- Foot of a 180 kg welding robot. Heights are from the plinth; x is forward from the turning axis.
- Plinth: four M16 anchors on a 270 mm square; 12 mm dowels at (100, 145) and (−100, −145). Stay within 400 wide.
- Reducer: its fixed flange, 150 across, stands at height 78, with nine M10 threads on 120 and an 8 mm dowel at radius 60.
- Cable tube: foot 76 across at height 74, bore 48.
- Turret: turns inside, 182 across above 86, 228 above 100, 248 above 140, 298 above 178. Its lug, 26 wide, radius 156 to 188, underside at 164, must be stopped just past ±168 degrees.
- Connector plate: upright, 320 by 137, 275 behind the axis, lower edge at 15. Ten M5 screws hold it, at 0, ±85 and ±152 across, 8 from its upper and lower edges. Ten lines, 6 to 18 thick, run from it to the tube.
- Belly plate: 262 across, closes the foot from below, with eight M4 screws on 246.
- Name plate: 58 by 90, on top at the rear, with four M3 screws 5 from its edges.
- Peaks: 930 N m twist, 1.3 kN m overturning.
- Water drips in from the turret.
- 1,000 a year.

The base needs stiffness, mass low down and a hollow inside for ten lines. Sand-cast iron gives all three in one piece, and weight does no harm here.

A 300 mm drum with 8 mm walls continues the turret's outline and clears the 248 mm that the turret sweeps inside it. A deck crosses it and leaves 16 mm of iron under the reducer for the M10 screws, which go in from below. A box with 8 mm walls runs back to the connector plate, and a passage joins it to the space under the deck. The name plate's four M3 holes are 6.5 deep with 5 of thread. At the usual 8, the drill's point would bring two of them out through the box's roof by 0.5 mm, where water could get in. This depth leaves 1 mm of iron and still takes the 6 mm screws, which reach 4.5 mm in. Should a roof that is cast thin let one through, the screw's thread lock seals it.

Only the pads at the anchors and lifting holes touch the plinth, so little area is milled. Two 10 mm holes drain the deck down through the foot.

The stop is a block 40 long and 20 wide on the box. At 930 N m the lug pushes with 930 / 0.165 = 5.6 kN, 17 mm above the root. That bends it to about 36 MPa. The roof under it is only 8 mm thick and hollow below: with half of the moment on each side, 48 N m on a strip 40 by 8, it gets about 110 MPa. Common cast iron bears 200, so the stop holds against the motor. It won't hold a run at full speed: the stretched arm, over 20 kg m² at 230 degrees a second, brings at least 160 J, and even with 5 mm of give at the lug that makes 64 kN and 400 MPa, which breaks cast iron. So the turret isn't stopped as it must be, and the model below still has this block on the roof, without buffers. The stop must be changed before the base is made: cast in ductile iron, rooted in a thicker drum wall instead of the roof, with a buffer on each side, and sized to halt the stretched arm and its load from full speed. A run into it at that speed must prove it. Until then the cell's fence must stand clear of the arm's full circle, not just of ±168 degrees. The base must be checked for cracks after any such knock.

The part in FreeCAD (millimetres):

```python
"""Base."""

import math
import FreeCAD as App
import Part
from FreeCAD import Vector

STOCK = 2.5  # on the machined faces of castings
LEAD = 0.5  # lead-in chamfer of seats and spigots
DOWEL_LENGTH, MARK_WIDTH = {4: 10, 8: 16}, 3.175
GASKET_GAP = 0.8
PITCH = {3: 0.5, 4: 0.7, 5: 0.8, 6: 1.0, 8: 1.25, 10: 1.5, 12: 1.75}
TAP_DRILL = {3: 2.5, 4: 3.3, 5: 4.2, 6: 5.0, 8: 6.8, 10: 8.5, 12: 10.2}
CLEARANCE = {3: 3.4, 4: 4.5, 5: 5.5, 6: 6.6, 8: 9.0, 10: 11.0}


def spot(axis, level, at=(0, 0)):
    return Vector(level, *at) if axis[-1] == "x" else Vector(*at, level)


def sign(way):
    return -1 if way[0] == "-" else 1


def polar(r, angle, at=(0, 0)):
    return at[0] + r * math.cos(math.radians(angle)), at[1] + r * math.sin(math.radians(angle))


def circle_of(d, count, start=0, at=(0, 0)):
    return tuple(polar(d / 2, start + 360 * k / count, at) for k in range(count))


def grid(first, second):
    return tuple((a, b) for a in first for b in second)


def rod(d, axis, a, b, at=(0, 0)):
    return Part.makeCylinder(d / 2, b - a, spot(axis, a, at), spot(axis, 1))


def turned(way, steps, level=0, at=(0, 0)):
    """A closed outline of (diameter, height above the level), revolved. Its seam faces the middle of the part, or +x where y is 0."""
    a, b = at
    u, v = (0, -math.copysign(0.5, b)) if b else (0.5, 0)
    corners = [spot(way, level + sign(way) * h, (a + u * d, b + v * d)) for d, h in steps]
    return Part.Face(Part.makePolygon(corners + corners[:1])).revolve(spot(way, 0, at), spot(way, 1), 360)


def wrap(circles, axis, level, inset=0):
    """An outline that wraps circles (a, b, radius) anticlockwise: a negative radius is a hollow, 0 a corner."""
    rings = [(a, b, r - inset) for a, b, r in circles]
    following = rings[1:] + rings[:1]
    normals = [math.degrees(math.atan2(b1 - b0, a1 - a0) - math.acos((r0 - r1) / math.hypot(a1 - a0, b1 - b0)))
               for (a0, b0, r0), (a1, b1, r1) in zip(rings, following)]
    edges = []
    for k, (a, b, r) in enumerate(rings):
        start = normals[k - 1]
        end = start + (normals[k] - start) % 360 - 360 * (r < 0)
        if r:
            edges.append(Part.Arc(*(spot(axis, level, polar(r, t, (a, b))) for t in (start, (start + end) / 2, end))).toShape())
        a1, b1, r1 = following[k]
        edges.append(Part.LineSegment(spot(axis, level, polar(r, end, (a, b))), spot(axis, level, polar(r1, end, (a1, b1)))).toShape())
    return Part.Face(Part.Wire(edges))


def oblong(first, second, r=0):
    (a0, a1), (b0, b1) = sorted(first), sorted(second)
    return (a0 + r, b0 + r, r), (a1 - r, b0 + r, r), (a1 - r, b1 - r, r), (a0 + r, b1 - r, r)


def pad(outline, axis, a, b, inset=0, edge=0):
    """An outline extruded from level a to level b, with an edge radius at b."""
    solid = wrap(outline, axis, a, inset).extrude(spot(axis, b - a))
    return solid.makeFillet(edge, rim(solid, b)) if edge else solid


def block(x, y, z, r=0):
    return pad(oblong(x, y, r), "z", *z)


def rim(shape, level):
    """The edges that lie on a level."""
    return [e for e in shape.Edges if all(abs(v.Z - level) < 1e-4 for v in e.Vertexes)]


def holes(way, level, points, d, depth, through=True, thread=0):
    """Holes whose mouths look that way. thread: its depth, d then being its size."""
    drill = TAP_DRILL[d] if thread else d
    steps = [(0, STOCK), (d, STOCK)]
    if through:
        steps += [(d, -depth), (0, -depth)]
    else:
        if thread:
            steps += [(d, -thread), (drill, -thread)]
        steps += [(drill, -depth), (0, -depth - drill / 2 * math.tan(math.radians(20)))]
    return [turned(way, steps, level, p) for p in points]


def seat(way, level, d, depth, at=(0, 0), fit=True):
    """A machined round recess whose mouth looks that way. fit: it locates something and has a lead-in."""
    mouth = [(d + 2 * LEAD, STOCK), (d + 2 * LEAD, 0), (d, -LEAD)] if fit else [(d, STOCK)]
    return turned(way, [(0, STOCK), *mouth, (d, -depth), (0, -depth)], level, at)


def tapped(d, length, way, joint, points, grip):
    """Threads for a pattern of screws whose heads look that way. grip: what they clamp."""
    thread = math.ceil(length - grip + 1.5 * PITCH[d])
    return holes(way, joint, points, d, math.ceil(thread + 2.5 * PITCH[d]), False, thread)


FOOT, FOOT_Z, BOSS_Z = 320, (6, 21), 25
ANCHOR_SQUARE, LUG_X, LUG_Y, DOWEL_Y = 270, 100, 166, 145
DRUM_D, DRUM_TOP, BASE_WALL = 300, 176, 8
BOX_END, BOX_Z = -275, (15, 152)
BOX_SIDE = ((-226, 115, 45), (-135, 165, -55))  # the S bend of each flank
DECK_Z, DECK_D = (62, 82), 176  # carries the J1 reducer
BELLY_D = 226  # opening under the deck
STOP_BLOCK = ((-188, -148), (-10, 10), (BOX_Z[1] - 4, 174))
NAME_PLATE = ((-272, -214), (-144, -54))
THICK_T = 4.76  # stock sheet
PASSAGE = oblong((-44, 44), (FOOT_Z[1] + 5, DECK_Z[0] + 2), 10)  # from the box into the drum
ANCHOR_POINTS = grid((-ANCHOR_SQUARE / 2, ANCHOR_SQUARE / 2), (-ANCHOR_SQUARE / 2, ANCHOR_SQUARE / 2))
ANCHORS = holes("-z", 0, ANCHOR_POINTS, 18, BOSS_Z)  # M16 anchors
ANCHOR_FACES = [seat("+z", BOSS_Z, 34, 1, p, False) for p in ANCHOR_POINTS]
DOWELS = holes("-z", 0, ((LUG_X, DOWEL_Y), (-LUG_X, -DOWEL_Y)), 12, BOSS_Z)  # 12 H7
LIFTING = holes("-z", 0, grid((-LUG_X, LUG_X), (-LUG_Y, LUG_Y)), 12, BOSS_Z)  # for M12 eye bolts
J1_SEAT = seat("+z", DECK_Z[1], 150, 4)
J1_FLOOR = DECK_Z[1] - 4
TUBE_SEAT = seat("+z", J1_FLOOR, 76, 4)
TUBE_FLOOR = J1_FLOOR - 4
TUBE_WAY = seat("+z", TUBE_FLOOR, 58, TUBE_FLOOR - DECK_Z[0], fit=False)
BELLY_SEAT = seat("-z", FOOT_Z[0], 264, 3, fit=False)
BELLY_FLOOR = FOOT_Z[0] + 3
J1_CARRIER_SCREWS = holes("-z", DECK_Z[0], circle_of(120, 9), CLEARANCE[10], J1_FLOOR - DECK_Z[0])
J1_DOWEL = holes("+z", J1_FLOOR, (polar(60, 20),), 8, DOWEL_LENGTH[8] / 2 + 1, False)
J1_BASE_MARK = pad(((STOP_BLOCK[0][0] - 4, 0, MARK_WIDTH / 2), (STOP_BLOCK[0][0] + 24, 0, MARK_WIDTH / 2)),
                   "z", STOP_BLOCK[2][1] - 2, STOP_BLOCK[2][1] + STOCK)
DRAIN_POINTS = grid((0,), (-139, 139))
DRUM_DRAINS = holes("-z", FOOT_Z[0], DRAIN_POINTS, 10, 77, False)  # from the deck down through the foot
BELLY_SCREWS = holes("-z", BELLY_FLOOR, circle_of(246, 8, 22.5), 4, FOOT_Z[1] - BELLY_FLOOR)
SITE_EARTH_AT = (-165, -150)
SITE_EARTH = holes("+z", BOSS_Z, (SITE_EARTH_AT,), 5, 11, False, 8)  # for the works' own earth strap
EARTH_AT, EARTH_X, LUG_T = (90, 120), -255, 1  # the earth wire's boss in the box
EARTH_SCREW = tapped(5, 8, "-x", EARTH_X, (EARTH_AT,), LUG_T)
EARTH_FACE = seat("-x", EARTH_X - STOCK, 20, STOCK, EARTH_AT, False)
PANEL_WINDOW = oblong((-143, 143), (BOX_Z[0] + 17, BOX_Z[1] - 17), 12)
PANEL_SCREWS = tapped(5, 12, "-x", BOX_END, grid((-152, -85, 0, 85, 152), (BOX_Z[0] + 8, BOX_Z[1] - 8)), GASKET_GAP + THICK_T)
NAME_POINTS = grid((NAME_PLATE[0][0] + 5, NAME_PLATE[0][1] - 5), (NAME_PLATE[1][0] + 5, NAME_PLATE[1][1] - 5))
NAME_HOLES = holes("+z", BOX_Z[1], NAME_POINTS, 3, 6.5, False, 5)  # the drill's point stops 1 mm short of the box's hollow


def box_outline():
    flank = [*BOX_SIDE, (-60, 105, 22)]
    return (*((x, -y, r) for x, y, r in flank), *flank[::-1], (BOX_END - 40, 140, 20), (BOX_END - 40, -140, 20))


def base_casting():
    half = FOOT / 2
    foot = block((-half, half), (-half, half), FOOT_Z, 22)
    # the drum's seam lies inside the box
    drum = rod(DRUM_D, "z", FOOT_Z[0], DRUM_TOP + STOCK).rotated(Vector(0, 0, 0), Vector(0, 0, 1), 180)
    base = foot.fuse(drum).removeSplitter()
    base = base.makeFillet(6, [e for e in base.Edges if isinstance(e.Curve, Part.Circle)
                               and abs(e.Curve.Radius - DRUM_D / 2) < 1e-4 and abs(e.CenterOfMass.z - FOOT_Z[1]) < 1e-4])

    solids = [pad(box_outline(), "z", *BOX_Z, edge=5)]
    for sx, sy in grid((-1, 1), (-1, 1)):
        solids.append(block((sx * 82, sx * half), (sy * 105, sy * half), (-STOCK, FOOT_Z[0] + 2), 22))
        solids.append(block((sx * 114, sx * half), (sy * 114, sy * half), (FOOT_Z[0], BOSS_Z), 22))
        solids.append(pad(((sx * LUG_X, sy * (DOWEL_Y + 2), 15), (sx * LUG_X, sy * LUG_Y, 15)), "z", -STOCK, BOSS_Z, edge=2))
    solids.append(block(*STOP_BLOCK, 3))
    solids.append(pad(((*SITE_EARTH_AT, 10), (-ANCHOR_SQUARE / 2 - 10, SITE_EARTH_AT[1], 10)), "z", FOOT_Z[0], BOSS_Z))
    base = base.multiFuse(solids).removeSplitter()

    inner = DRUM_D - 2 * BASE_WALL
    under_deck = turned("z", [(0, -10), (BELLY_D, -10), (BELLY_D, FOOT_Z[1]), (inner - 12, FOOT_Z[1]), (inner, FOOT_Z[1] + 6), (inner, DECK_Z[0] + 4),
                              (inner - 12, DECK_Z[0] + 8), (DECK_D, DECK_Z[0] + 8), (DECK_D - 20, DECK_Z[0] - STOCK), (0, DECK_Z[0] - STOCK)])
    over_deck = turned("z", [(0, DECK_Z[1] + STOCK), (DECK_D - 8, DECK_Z[1] + STOCK), (DECK_D, DECK_Z[1] - 1), (inner - 12, DECK_Z[1] - 1),
                             (inner, DECK_Z[1] + 5), (inner, 200), (0, 200)])
    room = pad(box_outline(), "z", BOX_Z[0] + BASE_WALL, BOX_Z[1] - BASE_WALL, inset=BASE_WALL)
    room = room.cut([rod(DRUM_D, "z", 0, 200), block((-400, BOX_END + 16), (-200, 200), (0, 200)), block((-118, 0), (-200, 200), (0, 200))])
    base = base.cut([under_deck, over_deck])
    base = base.cut([room, pad(PANEL_WINDOW, "x", BOX_END - 10, BOX_END + 20), pad(PASSAGE, "x", -170, -110)]).removeSplitter()

    solids = [rod(20, "z", FOOT_Z[1] - 2, DECK_Z[1] - 4, p) for p in DRAIN_POINTS]
    solids.append(rod(16, "x", EARTH_X - STOCK, EARTH_X + 15, EARTH_AT))
    solids.append(block((EARTH_X + 3, EARTH_X + 15), (EARTH_AT[0] - 4, EARTH_AT[0] + 4), (EARTH_AT[1], BOX_Z[1] - 2)))
    return base.multiFuse(solids).removeSplitter()


base = base_casting()
base = base.common(block((BOX_END, 200), (-200, 200), (0, DRUM_TOP)))
base = base.cut([rod(DECK_D, "z", DECK_Z[1], DECK_Z[1] + 5), rod(DECK_D, "z", DECK_Z[0] - 5, DECK_Z[0])])
base = base.cut([J1_SEAT, TUBE_SEAT, TUBE_WAY, BELLY_SEAT, EARTH_FACE, *ANCHOR_FACES, *J1_DOWEL, J1_BASE_MARK, *DRUM_DRAINS]).removeSplitter()
base = base.cut([*ANCHORS, *DOWELS, *LIFTING, *J1_CARRIER_SCREWS, *BELLY_SCREWS, *PANEL_SCREWS, *NAME_HOLES, *SITE_EARTH, *EARTH_SCREW])

result = base.removeSplitter()
Part.show(result)
```
